On each wheel axle of the robot, two ball bearings and the wheel hub are clamped in a row by one M6 screw in the axle's end. Two gaps in that row need filling, each 6 mm long: one between the bearings' inner rings, one between the outer bearing and the hub.

The axle is 15 mm in diameter. The inner rings are 21.4 mm across, and the outer rings stand still. The hub is aluminium 6061-T6, and its 15 mm bore has a 0.5 mm chamfer and a 5 mm wide keyway right through. Round both gaps lies a fixed bore of 30 mm. The piece turns with the axle and carries the screw's clamping force, up to about 8 kN. Its ends must be parallel, or the bearings tilt. One design should serve both gaps. Each robot has two axles, so we need 800 a year.

Both gaps are 6 mm long on the same axle, so one plain ring fits either. It must touch only what turns. With an outside of 20 mm it stays within the 21.4 mm inner ring and leaves 5 mm to the fixed bore round it.

The bore is 15.2 mm, which slips over the axle without steering anything. Chamfers of 0.3 mm keep burrs off the faces, and leave about 100 mm² of each face. Against the hub, its own chamfer and keyway cut the contact to about 86 mm². The full 8 kN then makes 93 MPa there, about a third of the aluminium's yield strength of some 275 MPa, and the steel bears it easily.

I turn it from free-cutting steel bar, which gives clean, square faces, and blacken it, since that adds almost nothing to the length.

CAD program (CadQuery, mm):

```python
"""Inner spacer."""

import cadquery as cq

BEARING_BORE = 15
SPACER_L = 6
AXLE_HEAD_D = 20

SPACER_BORE = BEARING_BORE + 0.2
SPACER_EDGE = 0.3

result = (
    cq.Workplane("XY")
    .circle(AXLE_HEAD_D / 2)
    .circle(SPACER_BORE / 2)
    .extrude(SPACER_L)
    .edges("%CIRCLE")
    .chamfer(SPACER_EDGE)
)
```
